Four legs, leaning 19°, carry a washing drone and act as its landing springs. Along a leg from the skid's axis, a fitting takes its 18 mm end from 11 mm, with an M4 bolt at 25 mm in the plane of the lean; a level brace holds it at 492 mm, and a socket, bored 18.05 mm, ends at 747 mm with a bolt at 728 mm, both these M4 bolts running fore and aft. A sensor lead with a 5.5 mm plug comes down inside and leaves through one side, fore or aft, at 452 mm. A soft sleeve, 7.4 mm across, is squeezed into the hole round the lead; in a leg without a sensor a plug of that size shuts it. In a hard landing the ground pushes up with 610 N at the skid; the legs stand in spray and grit, and 400 are needed a year.

At the brace the ground's push has a lever of 492 × sin 19° = 160 mm, so 610 N bends the leg with 98 N m. An 18 x 1.2 mm tube bears that with about 390 MPa. Common 6061 yields at some 275 MPa; 7075-T6 has about 500 and springs back.

The tube is sawn to 736 mm and drilled, and the fittings do the rest. Drawn tube may run 0.1 mm over its 18 mm, and the socket's bore leaves only 0.05 mm, so the tube must be ordered to measure at most 18.00 mm outside once anodised. The bolt holes at the brace and the upper socket run fore and aft, so they lie on the neutral line of the bending and cost hardly any strength. The hole at the foot lies in the plane of the lean, but only 25 mm from the skid, where the moment is about 5 N m.

The lead's hole is 7 mm wide, passes the plug, and goes through one wall only. It too sits on the neutral side. All four legs are drilled alike, so any of them can carry a sensor. Anodising protects the surface.

The part in build123d (millimetres):

```python
"""Leg. Its lower end is z = 0, 11 mm up the leg from the skid's axis; x lies in the plane of the lean, and y runs fore and aft."""

from math import cos, radians
from build123d import *

ARM_Z = 755  # floor to the arms' axes
PLATE_T = 2
CLEAR = {2.5: 2.9, 3: 3.4, 4: 4.5, 5: 5.5}  # ISO 273 medium clearance holes
FRAME_GAP = 40  # between the plates
DECK_Z = ARM_Z - FRAME_GAP / 2  # upper face of the bottom plate
BELLY_Z = DECK_Z - PLATE_T
RADAR_HOLE = 7
LEG_D = 18
LEG_WALL = 1.2
LEG_SPLAY = 19
SKID_SLEEVE_D = 35
SKID_Z = SKID_SLEEVE_D / 2
LEG_FOOT, LEG_L = 11, 736
LEG_TOP = (BELLY_Z - SKID_Z) / cos(radians(LEG_SPLAY))  # where the leg's axis meets the bottom plate
LEG_BOLT_DOWN = 29
SKID_TEE_BOLT = 25
CROSS_Z = 483
CROSS_S = (CROSS_Z - SKID_Z) / cos(radians(LEG_SPLAY))
RADAR_LEAD_S = 452
UP = (Align.CENTER, Align.CENTER, Align.MIN)
X, Y, Z = Vector(1, 0, 0), Vector(0, 1, 0), Vector(0, 0, 1)


def rod(at, along, d, length, mode=Mode.ADD):
    """From a point, or from each of a list of points."""
    with Locations(*[Plane(origin=point, z_dir=along) for point in (at if isinstance(at, list) else [at])]):
        Cylinder(d / 2, length, align=UP, mode=mode)


def hole(at, along, d, depth):
    rod(at, along, d, depth, Mode.SUBTRACT)


LEG_HOLES = [(SKID_TEE_BOLT - LEG_FOOT, X, CLEAR[4], True), *[(s - LEG_FOOT, Y, CLEAR[4], True) for s in (CROSS_S, LEG_TOP - LEG_BOLT_DOWN)], (RADAR_LEAD_S - LEG_FOOT, -Y, RADAR_HOLE, False)]
d = LEG_D
wall = LEG_WALL
length = LEG_L
cross_holes = LEG_HOLES

with BuildPart() as part:
    with BuildSketch():
        Circle(d / 2)
        Circle(d / 2 - wall, mode=Mode.SUBTRACT)
    extrude(amount=length)
    for z, along, size, both in cross_holes:
        hole(Z * z - along * d / 2, along, size, d if both else d / 2)

result = part.part
```
